Beside the driver's feet a 4 mm steel wall closes the seat box. It is 422 mm long and 265 mm high, and it drums and gives when kicked. Its foot is screwed to the floor and its top is welded to the seat plate; both ends are free. Stiffen it from the hidden side; count on a 500 N kick in the middle.

Behind the wall there is little room. The traction motor, 190 mm in diameter, comes within 26 mm of the wall's hidden face, 105 mm from the wall's rear end. Cables climb the same face from 349 mm onward, measured from that end, and need a few millimetres of air. The box is dry and warm. We build 200 trucks a year, each with one such wall.

A flat bar on edge, welded upright to the wall from foot to top, adds the most stiffness for the least room. I choose 15 x 8 mm bar in S235.

Standing 15 mm off the wall, it passes the motor with 11 mm to spare as the seat box slides in from the rear. Over the wall's height of 265 mm, a 500 N kick in the middle gives 33.1 N·m, and an upright bar alone would see 110 MPa, below its yield of 235. The wall it is welded to takes part of that.

The wall bends between foot and top, so the bar must run that way. Laid lengthwise 47 mm above the foot, it would lie some 80 mm below the middle with nothing to hold its ends, and would add next to nothing to that stiffness. Upright, it is 250 mm long and stands halfway along the wall, 52 mm from the motor and 134 mm short of the first cable. It runs from 15 mm above the foot, clear of the wall's bend, up to the seat plate, and is welded to wall and plate. The bar is sawn, welded and painted with the seat box; it needs no holes.

The part in FreeCAD (millimetres):

```python
"""Seat rib, drawn upright in its place in the truck: x to the right, y toward the forks, z up.

The wall's hidden face is at x = -121, its rear end at y = 100 and its foot at z = 508.
The seat plate's underside is at z = 773.
"""

import FreeCAD as App
import Part
from FreeCAD import Vector

SEAT_BOX_X = -125
SEAT_RIB, SEAT_RIB_Y, SEAT_RIB_Z = (15, 8, 250), 307, 523  # halfway along the wall, and up to the seat plate

(wide, t, long), x = SEAT_RIB, SEAT_BOX_X + 4

result = Part.makeBox(wide, t, long, Vector(x, SEAT_RIB_Y, SEAT_RIB_Z))
Part.show(result)
```
